- 40 a year, indoors.
- This is the front wall of a welded box column that carries one end of a gantry beam.
- It stands between a base plate and a head plate, 2,798 mm apart.
- Behind it stand two upright webs, 10 mm thick, outer faces 290 mm apart. The rear wall is 330 wide and 12 thick. The column measures 500 mm from front face to rear face.
- Worst case: 25 kN m bends the column toward the front, constant over its height.
- A robot hangs 2.1 m in front. The column's bending may lower it by about 1.5 mm.

Stiffness sets this plate, not strength. With a front wall of 330 × 12 mm to match the rear one, the walls' middles lie 488 mm apart. The section's second moment is 2 × 3,960 × 244² plus 1.8e8 for the webs, about 6.5e8 mm⁴. The head then turns by 25e6 × 2,798 / (210,000 × 6.5e8) = 0.5 mrad, which lowers the robot by 1.1 mm. The push in the wall is 25 / 0.488 = 51 kN, only 13 MPa.

The 330 mm width leaves 20 mm outside each web, so the long fillet welds are easy to reach. S235 is enough, since a stronger steel is no stiffer. The plate is laser-cut as a plain rectangle. Its ends are welded and stay square; the four long edges get a 0.5 mm chamfer for hands and paint.

The part in CadQuery (millimetres):

```python
"""Front flange."""

import cadquery as cq

FACE_STOCK = 4
EDGE_BREAK = 0.5  # ground onto the cut edges that hands and cables meet, before painting
FACED_PLATE = 30 - FACE_STOCK
COLUMN_W = 330
FLANGE_T = 12
FLOOR_T = 25
BASE_T = 25
BEAM_Z = 2900
COLUMN_Z = FLOOR_T + BASE_T
HEAD_Z = BEAM_Z - 2 * FACED_PLATE
COLUMN_H = HEAD_Z - COLUMN_Z

width = COLUMN_W
length = COLUMN_H
thickness = FLANGE_T

result = (
    cq.Workplane("XY")
    .box(width, length, thickness, centered=(True, False, False))
    .edges("|Y")
    .chamfer(EDGE_BREAK)
)
```
